This piece is the roof and back of a belt grinder's guard, and it carries the electrics. Measure y back from the main plate's front edge, z up from the bench, x right from the main plate.

It fills the width from the main plate (x 0) to a side wall (x 247); both will be cut to your profile. It starts at y 108, z 626 and ends on the lower guard at y 432, z 110. Inside run two wheels with their belt: 92 mm across, as high as (255, 492), and 182 mm at (318, 146). The small one also tilts to track the belt, which can lift its outer rim another 20 mm.

On top, measured back along the slope from the roof's own front edge: control box, M5 at x 43 and 183, 10 and 30 back; inverter, 2 kg, M5 at x 50 and 200, 51 and 183 back, its glands reaching 197. The box's face should look up at the operator by about 15°. Two 12 mm cords run down the back in M5 clamps. One M6 earth screw. 300 a year.

One sheet with two bends covers roof and back: 3 mm S235, laser cut with all its holes, then folded on a press brake with a 3 mm inside radius. It is welded to the rest of the guard and powder coated.

The roof falls backward at 15°, which turns the control box's face up towards the operator. It is 264 mm long, so the inverter and its glands sit on one flat. Behind it the sheet drops at 60°, since the upper rear corner holds no wheel, and then runs straight down to the lower guard.

The back clears the belt on the large wheel by 20 mm, and the roof clears the small wheel at its highest by over 40 mm, or by over 20 mm when that wheel is fully tilted.

Mounting holes are 5.5 mm for M5. The cord clamps' holes are at z 400 and 290, below the lower bend. The 6.6 mm earth hole lies behind the inverter, on a spot masked from paint.

The model, in CadQuery:

```python
"""Hood."""

from math import cos, radians, sin, tan
import cadquery as cq

SHEET = 3
BEND_R = 3
GUARD_W, ROOF_Y, ROOF_Z, ROOF_SLOPE, ROOF_L = 247, 108, 626, 15, 264
BACK_Y, BACK_SLOPE, SEAM_Z = 432, 60, 110
ROOF = cq.Plane(
    origin=(0, ROOF_Y, ROOF_Z),
    xDir=(1, 0, 0),
    normal=(0, sin(radians(ROOF_SLOPE)), cos(radians(ROOF_SLOPE))),
)
RIDGE = (ROOF_Y + ROOF_L * cos(radians(ROOF_SLOPE)), ROOF_Z - ROOF_L * sin(radians(ROOF_SLOPE)))
EAVE = (BACK_Y, RIDGE[1] - (BACK_Y - RIDGE[0]) * tan(radians(BACK_SLOPE)))
HOOD_LINE = [(ROOF_Y, ROOF_Z), RIDGE, EAVE, (BACK_Y, SEAM_Z)]
BOX_X = 113
CONDUIT_Y = 7
CONDUIT_R = 55
INVERTER_Y = CONDUIT_Y + 2 * CONDUIT_R
CLIP_XS = (30, 75)
CLIP_ZS = (400, 290)
CLIP_SCREW = 13.5
CLIP_HOLES = [(x + CLIP_SCREW, z) for x in CLIP_XS for z in CLIP_ZS]
BOX_HOLES = [(BOX_X + x, y) for x in (-70, 70) for y in (10, 30)]
INVERTER_HOLES = [(x, INVERTER_Y + y) for x in (50, 200) for y in (-66, 66)]
MOUNT_HOLES, MOUNT_HOLE = BOX_HOLES + INVERTER_HOLES, 5.5
HOOD_EARTH = (90, 235)


def inner_point(point, before, after):
    """Point on the inside of the sheet, between runs sloping down by before and after degrees."""
    middle = radians((before + after) / 2)
    distance = SHEET / cos(radians((after - before) / 2))
    return (point[0] - distance * sin(middle), point[1] - distance * cos(middle))


slopes = [ROOF_SLOPE, ROOF_SLOPE, BACK_SLOPE, 90, 90]
inner_line = [inner_point(p, a, b) for p, a, b in zip(HOOD_LINE, slopes, slopes[1:])]

hood = cq.Workplane("YZ").polyline(HOOD_LINE + inner_line[::-1]).close().extrude(GUARD_W)
for line, radius in (HOOD_LINE, BEND_R + SHEET), (inner_line, BEND_R):
    for y, z in line[1:-1]:
        bend = cq.selectors.NearestToPointSelector((GUARD_W / 2, y, z))
        hood = hood.edges("|X").edges(bend).fillet(radius)

for places, diameter in (MOUNT_HOLES, MOUNT_HOLE), ([HOOD_EARTH], 6.6):
    hood = hood.cut(cq.Workplane(ROOF).pushPoints(places).circle(diameter / 2).extrude(-SHEET))

hood = hood.cut(
    cq.Workplane("XZ", origin=(0, BACK_Y, 0))
    .pushPoints(CLIP_HOLES)
    .circle(MOUNT_HOLE / 2)
    .extrude(SHEET)
)

result = hood
```
